The driven front wheel of a toddler's tricycle needs a quiet tyre that a fitter can put on by stretching and that a parent never has to pump. Measured from the wheel's centre, the plastic rim has a channel with its floor at 91 mm radius and 32 mm wide, opening to 38 mm between lips at 99 mm radius; two ribs, 3 mm high and about 2 to 3 mm thick, cross the floor opposite each other, and the rim is 42 mm wide. One turn should roll 700 to 900 mm, the fork leaves 145 mm of radius and 43 mm to each side, the load is up to 270 N on floors and wet paths, the whole tricycle must stay light, and the yearly number is 60,000.

Solid rubber of this bulk would weigh about a kilogram, and an air tyre needs pumping, so I mould the tyre in EVA foam. Foam also allows a thick section, which a solid plastic would not.

The outer radius is 127 mm, which rolls 798 mm a turn, the middle of the range. The tyre is 45 mm wide, 1.5 mm over the rim on each side, so the foam meets a kerb before the rim does. The crown is an arc of 50 mm radius with rounded shoulders.

The foot copies the channel but is 2.2% smaller, so it grips when fitted. Its free radius of 89 mm must pass the 99 mm lip, a stretch of 11%, which foam takes by hand. Two slots fit over the rim's ribs, so pedalling cannot make the tyre creep round. The tread is long and short V notches on each shoulder, only 2 to 3 mm deep, so it strips from a simple two-part mould.

The part in FreeCAD (millimetres):

```python
"""Front tyre."""

from math import sqrt

import FreeCAD as App
import Part
from FreeCAD import Vector

FRONT_R = 127
TYRE_HALF, CROWN_R, TREAD, RIM_HALF, CHANNEL, STRETCH = 23, 50, 2, 21, 8, 0.022
FRONT_LIP = 99
FRONT_NOTCHES = 18

ORIGIN = Vector(0, 0, 0)
X_AXIS = Vector(1, 0, 0)
Z_AXIS = Vector(0, 0, 1)


def mirrored(point):
    """The same point on the tyre's other side."""
    return Vector(point.x, point.y, -point.z)


def crown(radius, arc, half, inner, fillet=0):
    """A ring with a crown of that arc over the points of one side, its shoulders rounded by fillet."""
    centre = Vector(radius - arc, 0, 0)
    end = centre + Vector(sqrt(arc ** 2 - half ** 2), 0, half)
    side = [Vector(r, 0, z) for r, z in inner]
    shoulders = []
    if fillet:
        # The fillet's centre lies that far inside both the side wall and the crown
        along = (end - side[-1]).normalize()
        out = Vector(-along.z, 0, along.x)
        offset = side[-1] - out * fillet - centre
        b = offset.dot(along)
        reach = sqrt(b ** 2 - offset.dot(offset) + (arc - fillet) ** 2) - b
        middle = offset + along * reach
        radial = Vector(middle).normalize()
        start = centre + middle + out * fillet
        via = centre + middle + (out + radial).normalize() * fillet
        end = centre + radial * arc
        side.append(start)
        shoulders = [
            Part.Arc(start, via, end).toShape(),
            Part.Arc(mirrored(end), mirrored(via), mirrored(start)).toShape(),
        ]
    else:
        side.append(end)
    points = [mirrored(p) for p in side[::-1]] + side
    top = Part.Arc(end, Vector(radius, 0, 0), mirrored(end)).toShape()
    edges = Part.makePolygon(points).Edges + shoulders[:1] + [top] + shoulders[1:]
    return Part.Face(Part.Wire(edges)).revolve(ORIGIN, Z_AXIS, 360)


def prism(points, direction):
    """The closed polygon over these points, extruded."""
    return Part.Face(Part.makePolygon(points + points[:1])).extrude(direction)


def tyre_keys(lip):
    """Two ribs across the rim's channel, which keep the tyre from creeping round."""
    key = prism(
        [
            Vector(lip - CHANNEL - r, y, 3 - RIM_HALF)
            for r, y in ((2.3, -1.8), (-3, -1), (-3, 1), (2.3, 1.8))
        ],
        Vector(0, 0, 2 * RIM_HALF - 6),
    )
    return [key, key.rotated(ORIGIN, Z_AXIS, 180)]


radius = FRONT_R
lip = FRONT_LIP
count = FRONT_NOTCHES

bore = [(lip - CHANNEL, RIM_HALF - 5), (lip, RIM_HALF - 2), (lip, TYRE_HALF - 2)]
tyre = crown(radius, CROWN_R, TYRE_HALF, [(r * (1 - STRETCH), z) for r, z in bore], 9)

floor = crown(radius - TREAD, 42, TYRE_HALF + 3, [(lip - CHANNEL, TYRE_HALF + 3)])
notches = []
for step, tip, width in ((0.27, 3, 8), (0.77, 9, 5.5)):
    notch = prism(
        [
            Vector(lip, y, z)
            for y, z in ((-1.2, tip), (1.2, tip), (width, TYRE_HALF + 1), (-width, TYRE_HALF + 1))
        ],
        Vector(radius - lip + 1, 0, 0),
    ).rotated(ORIGIN, Z_AXIS, step * 360 / count)
    notches.extend(notch.cut(floor).Solids)

tread = []
for k in range(count):
    for flip in (0, 180):
        for notch in notches:
            tread.append(
                notch.rotated(ORIGIN, X_AXIS, flip)
                .rotated(ORIGIN, Z_AXIS, (k + flip / 180 * 0.55) * 360 / count)
            )

result = tyre.cut(tread).cut(tyre_keys(lip)).removeSplitter()
Part.show(result)
```
